This piece carries one motor at the end of a folding drone arm. Datum on the arm's hinge axis: u toward the motor, v outboard, z up from the ground.

The motor's seat is at (v 10, u 86.7, z 46.6) and leans 3.5° toward the hinge. The motor has a 14.6 mm base, a 19.3 mm bell that starts 2.7 mm above the seat, and three M1.6 holes on an 11 mm circle, screwed from below. Its shaft end must be reachable from below while the hub is pressed on.

Inboard, the piece is clamped in a knuckle from u 41 to 50, v 1 to 11.6, between z 35.2 and 44.4, by a 1.7 mm screw at (7.2, 45.2). A cover closes it from below at z 35.2, with a screw at (7.2, 71.2) and a ring, 21 mm across, that enters 4.5 mm under the motor and brings in knocks from a landing leg.

Three 0.8 mm wires run inside. Full thrust is 0.9 N, torque 10 mN m. 200,000 a year.

In flight the load is small: 0.9 N x 37 mm = 33 N mm where the beam leaves its clamp. An inverted channel 10.5 mm wide and 9.2 mm high with 1.1 mm walls has a section modulus near 40 mm³, so the stress is about 1 MPa. Stiffness and falls matter more, and ABS, injection moulded, suits both. The channel opens downward, so the wires are laid in before the cover goes on.

The motor sits in a round cup, 23.5 mm across, from z 35.2 to 50.2. Its 1.2 mm floor is tilted by the 3.5°, while the walls stay upright and leave the mould straight. The bore of about 21 mm clears the leaning bell by at least 0.6 mm and takes the cover's ring below.

The floor has three screw holes, a 5.4 mm hole for an anvil under the shaft, and a slot for the wires. A small fillet blends beam into cup. Six 1.2 mm vent holes pierce the top of the channel.

CAD program (build123d, mm):

```python
"""Front left beam."""

import math
from types import SimpleNamespace as Sizes
from build123d import *

WALL = 1.2
DRAFT = 1.0
RIB_DRAFT = 0.6
PLAY = 0.1
LARGE = Sizes(d=1.7, pilot=1.35, clear=1.9, head=3.2, head_high=1.4, well=3.5, boss=3.7)
BELLY_SEAM = 22.5
TOP_SEAM = 46.0
DISC = Sizes(d=10.2, high=8.6, plate=1.6, wires=2.4, chimney=4.0, screw=3.45, peg=1.8, peg_at=3.1, finger=((3.4, 5.3), (3.7, 4.5)), tooth=6.15, tooth_high=1.8, tip=0.3, lead_in=(0.3, 0.4), flank=55, ramp=30, preload=0.15)
DISC_SUNK = DISC.high - DISC.tooth_high - 2 * PLAY  # below the journal's rim
FRONT = Sizes(
    name="front", pivot=(25.0, -20.2), way=1, opens=115, motor=(10.0, 86.7), cant=3.5, seat=46.6, hub_turn=-12, blade_turn=(-9.3, -2.8),
    inner=1.0, outer=11.6, seam=41.0, tip=50.0, mid=40.9, root=(36.7, 45.8), knuckle=(32.9, 49.5), beam=(35.2, 44.4), cup=(35.2, 50.2), sole=34.7, ring=TOP_SEAM, journal=48.6,
    steps=((15.0, 17.0), (15.8, 19.6)), heel=[(1.0, 16, 8), (-7.2, 4, 7), (-7.2, -7.3, 7), (7.6, -8.6, 6), (11.6, -2.5, 3)], screws=(5.0, 10.5),
    open_stop=(6.5, 11.0), folded_stop=(11.5, 13.2), stop_z=39.5)
REAR = Sizes(
    name="rear", pivot=(29.6, 57.0), way=-1, opens=125, motor=(5.4, 89.4), cant=0, seat=11.5, hub_turn=2, blade_turn=(-4.7, 0.0),
    inner=-1.9, outer=8.7, seam=36.0, tip=45.5, mid=12.0, root=(7.3, 18.7), knuckle=(3.8, 20.9), beam=(5.8, 14.7), cup=(3.0, 15.2), sole=7.3, ring=BELLY_SEAM, journal=24.5,
    steps=((12.0, 13.5), (14.0, 16.0)), heel=[(-1.9, 9.5, 5), (-6.8, 3.2, 6.5), (-6.8, -6.8, 6.7), (6.7, -6.8, 6.8), (8.7, 28, 200)], screws=(2.9, 8.8),
    open_stop=(6.5, 9.3), folded_stop=(12.4, 13.8), stop_z=12.0)
FRONT.disc, REAR.disc = FRONT.journal - DISC_SUNK, REAR.journal - DISC_SUNK
ARM_WALL = 1.1
ARM_EDGE = 0.6
BEAM_BAND = (1.8, 0.12)  # at the beam's inboard end, within the knuckle: length, and depth of the step
CUP_D = 23.5
CUP_BORE = 21.0
VENT_D, VENT_PITCH, VENT_ROWS = 1.2, 5.5, ((2.3, 12.4), (8.3, 14.2))  # rows: from the beam's inner face, from the motor
FOOT = Sizes(r=11.7, d=4.5, high=4.0, peg=2.5, peg_top=7.1)
MOTOR = Sizes(bell=19.3, ring=(2.7, 9.5), top=9.9, base=14.6, base_high=2.0, stator=15.0, stack=(4.2, 7.2), slots=9, poles=12, tube=6.2, shaft=2.0, shaft_top=14.6, knurl=2.2, circle=11.0, screw=1.6, bearing=(5.0, 2.0))


def outline(points, inset=0.0, level=0.0, on=Plane.XY):
    """The face within anticlockwise points (x, y, corner radius), moved in by inset."""
    corners, ends = [Vector(p[0], p[1], level) for p in points], []
    for k, here in enumerate(corners):
        a, b = (here - corners[k - 1]).normalized(), (corners[(k + 1) % len(corners)] - here).normalized()
        turn = math.atan2(a.cross(b).Z, a.dot(b))
        inward = (Vector(-a.Y, a.X) + Vector(-b.Y, b.X)).normalized()
        here += inward * (inset / math.cos(turn / 2))
        r = points[k][2] if len(points[k]) > 2 else 0
        r = r and max(r - math.copysign(1, turn) * inset, 0.15)
        run = r * abs(math.tan(turn / 2))
        ends.append((here - a * run, here + inward * math.copysign(r / math.cos(turn / 2) - r, turn), here + b * run, r))
    edges = []
    for (start, middle, end, r), following in zip(ends, ends[1:] + ends[:1]):
        edges += [Edge.make_three_point_arc(start, middle, end)] if r else []
        edges += [Edge.make_line(end, following[0])] if (following[0] - end).length > 1e-4 else []
    return Face(Wire(edges)).transform_shape(on.reverse_transform)


def oblong(x0, x1, y0, y1, r=0.0):
    (x0, x1), (y0, y1) = sorted((x0, x1)), sorted((y0, y1))
    return [(x0, y0, r), (x1, y0, r), (x1, y1, r), (x0, y1, r)]


def lean(height, draft=DRAFT):
    return abs(height) * math.tan(math.radians(draft))


def blend(levels, on=Plane.XY):
    """A ruled solid through levels (height, points, inset)."""
    return Solid.make_loft([outline(points, inset, level, on).outer_wire() for level, points, inset in levels], ruled=True)


def pad(points, root, tip, inset=0.0, draft=DRAFT, edge=0.0, on=Plane.XY):
    """An extrusion that narrows by its draft from root to tip, with a chamfer round the tip."""
    if not draft and not edge:
        return Solid.extrude(outline(points, inset, root, on), on.z_dir * (tip - root))
    knee, less = tip - math.copysign(edge, tip - root), inset + lean(tip - root, draft)
    return blend([(root, points, inset), (knee, points, less)] + [(tip, points, less + edge)] * bool(edge), on)


def turned(profile, at=(0, 0), on=Plane.XY):
    """A solid of revolution from (radius, height, corner radius), about the normal of a plane."""
    return Solid.revolve(outline(profile, on=Plane.XZ), 360, Axis.Z).moved(on.location * Pos(*at[:2]))


def post(at, d, root, tip, draft=RIB_DRAFT, on=Plane.XY):
    """A round boss, or the core pin of a hole: d at its tip, wider toward its root."""
    return turned([(0, root), (d / 2 + lean(tip - root, draft), root), (d / 2, tip), (0, tip)], at, on)


def rod(at, d, root, tip, on=Plane.XY):
    return post(at, d, root, tip, 0, on)


def pilot(at, screw, mouth, floor, on=Plane.XY, draft=0.0):
    """The cored hole for a thread-forming screw, with its lead-in."""
    way, r = math.copysign(1, floor - mouth), screw.pilot / 2
    return turned([(0, mouth - way * 0.1), (r + 0.35, mouth - way * 0.1), (r, mouth + way * 0.25), (r - lean(floor - mouth, draft), floor), (0, floor)], at, on)


def polar(r, angle, at=(0, 0)):
    return at[0] + r * math.cos(math.radians(angle)), at[1] + r * math.sin(math.radians(angle))


def join(*shapes):
    add(list(shapes))


def cut(*shapes):
    add(list(shapes), mode=Mode.SUBTRACT)


def handed(part, hand):
    """The piece as drawn (hand 1) or its mirror image (hand -1)."""
    return part if hand > 0 else part.mirror(Plane.YZ)


def beam_plan(arm, start):
    return oblong(arm.inner + 0.05, arm.outer - 0.05, start, arm.motor[1])


def arm_screws(arm):
    """Beside the hinge, through the knuckle, and before the motor cup."""
    middle = (arm.inner + arm.outer) / 2
    return [arm.screws, (middle + 0.9, arm.seam + 4.2), (middle + 0.9, arm.motor[1] - 15.5)]


def motor_seat(arm):
    return Pos(*arm.motor, arm.seat) * Rot(arm.cant, 0, 0)


arm = FRONT
hand = 1

(low, high), (rim, top), (_, second, third) = arm.beam, arm.cup, arm_screws(arm)
r, seat, (v, u) = CUP_D / 2, motor_seat(arm), arm.motor
with BuildPart() as beam:
    band, deep = BEAM_BAND
    join(pad(beam_plan(arm, arm.seam + 0.2 + band), low, high, edge=0.7), pad(beam_plan(arm, arm.seam + 0.2 - deep), low, high, deep, edge=0.7))
    add(turned([(0, rim), (r - 0.3, rim), (r + 0.1, rim + 0.5), (r - 0.15, top - 0.7), (r - 0.7, top), (0, top)], arm.motor))
    if arm is FRONT:  # the beam blends into the cup
        fillet([e for e in beam.edges() if abs(math.dist(tuple(e @ 0.5)[:2], arm.motor) - r) < 0.4 and (e @ 0.5).Y < u - r / 2 and low + 1 < (e @ 0.5).Z < high + 0.1], ARM_EDGE)
    cut(post(arm.motor, CUP_BORE - 0.1, top + 1, arm.seat - 1.5, 1).cut(rod((0, 0), 30, -30, 0).moved(seat)))
    cut(post(arm.motor, CUP_BORE - 0.2, rim - 1, arm.seat + 1, 1).cut(rod((0, 0), 30, -WALL, 30).moved(seat)))
    channel = pad(beam_plan(arm, arm.seam - 3), rim - 1, high - ARM_WALL, ARM_WALL - lean(low - rim + 1))
    cut(channel.cut(post(arm.motor, CUP_D - 0.2, arm.seat - WALL - 0.8 * bool(arm.cant), top)))
    join(post(second, LARGE.boss + 0.3, high - 0.5, high - 2.2), post(third, LARGE.boss, high - 0.5, low + 3.4))
    cut(rod(second, LARGE.clear, high - 3, high + 1), pilot(third, LARGE, low + 3.4, high - 0.9))
    holes = [rod(polar(MOTOR.circle / 2, a), MOTOR.screw + 0.3, -2, 1) for a in (90, 210, 330)] + [rod((0, 0), 5.4, -2, 1), pad(oblong(-2.2, 2.2, -9.8, -7.0, 1), -WALL - 0.05, 0.05, draft=0)]
    cut(*(h.moved(seat) for h in holes))
    for across, back in VENT_ROWS:
        with Locations((arm.inner + across, u - back - VENT_PITCH - 1.2 * (arm is REAR), 0)), GridLocations(0, VENT_PITCH, 1, 3):
            cut(rod((0, 0), VENT_D, high - ARM_WALL - 0.1, high + 1))
    if arm is REAR:  # peg for a propeller guard, over the foot
        at = (v, u + FOOT.r)
        add(turned([(0, FOOT.high), (FOOT.peg / 2, FOOT.high), (FOOT.peg / 2 - 0.05, FOOT.peg_top, 0.6), (0, FOOT.peg_top)], at).cut(post(arm.motor, CUP_BORE + 0.6, rim - 1, top)))
        cut(rod(at, FOOT.d + 2 * PLAY, rim - 1, FOOT.high + PLAY))

result = handed(beam.part, hand)
```
